- The ring carries the magnets of an outrunner motor and closes their magnetic circuit.
- Datum: the seat face under the rotor's cap, with depth measured downward.
- Cap: a spigot 67.95 mm in diameter and 2.5 mm long below a 71 mm shoulder, glued into the ring.
- Magnets: a 28-pole set, 67.85 mm outside, from 3.0 to 21.6 mm deep, glued in place.
- Flux to carry round the ring: about 2.6 T mm (field times wall thickness), an estimate.
- The fixed motor base begins 25 mm deep. A screwdriver must pass outside the ring, so it may be 78 mm across at most.
- Turns at up to 5,850 rpm and passes on 2.6 N m.
- Open to damp air. 480 a year.

Magnetism sets the wall. At 1.5 mm the steel carries 2.6/1.5 = 1.7 T. That is close to saturation, but every extra tenth would be mass at the rim. Mechanically the wall has plenty in hand: at 21 m/s rim speed, the ring's own hoop stress is under 4 MPa.

Mild steel S235 conducts flux well and is cheap. The ring is turned and bored from tube in one chucking, so that the 68 mm bore and the 71 mm outside share an axis and add little imbalance. The outside is flush with the cap's shoulder.

Its 22 mm of length covers the spigot and the whole magnet set and stays 3 mm above the fixed base. A 0.5 mm chamfer in the upper bore leads the spigot in. Only the outside and the lower end are painted against rust, since the bore is a glue face. The glue is spread over the whole bore, so that no bare steel is left between the magnets or below them.

CAD program (FreeCAD, mm):

```python
"""Flux ring. z runs upward; the seat face under the cap is at z = 30."""

import FreeCAD as App
import Part
from FreeCAD import Vector

LEAD_IN = 0.5
BELL_D = 71
RING_BORE = 68
RING_Z = 8
RING_TOP = 30


def outline(points):
    wire = Part.makePolygon([Vector(r, 0, z) for r, z in points + points[:1]])
    return Part.Face(wire)


def spin(points):
    """Revolves a half section of (radius, z) about z."""
    return outline(points).revolve(Vector(0, 0, 0), Vector(0, 0, 1), 360)


inner, outer = RING_BORE / 2, BELL_D / 2
ring = spin([
    (inner, RING_Z),
    (outer - LEAD_IN, RING_Z),
    (outer, RING_Z + LEAD_IN),
    (outer, RING_TOP),
    (inner + LEAD_IN, RING_TOP),
    (inner, RING_TOP - LEAD_IN),
])

result = ring
Part.show(result)
```
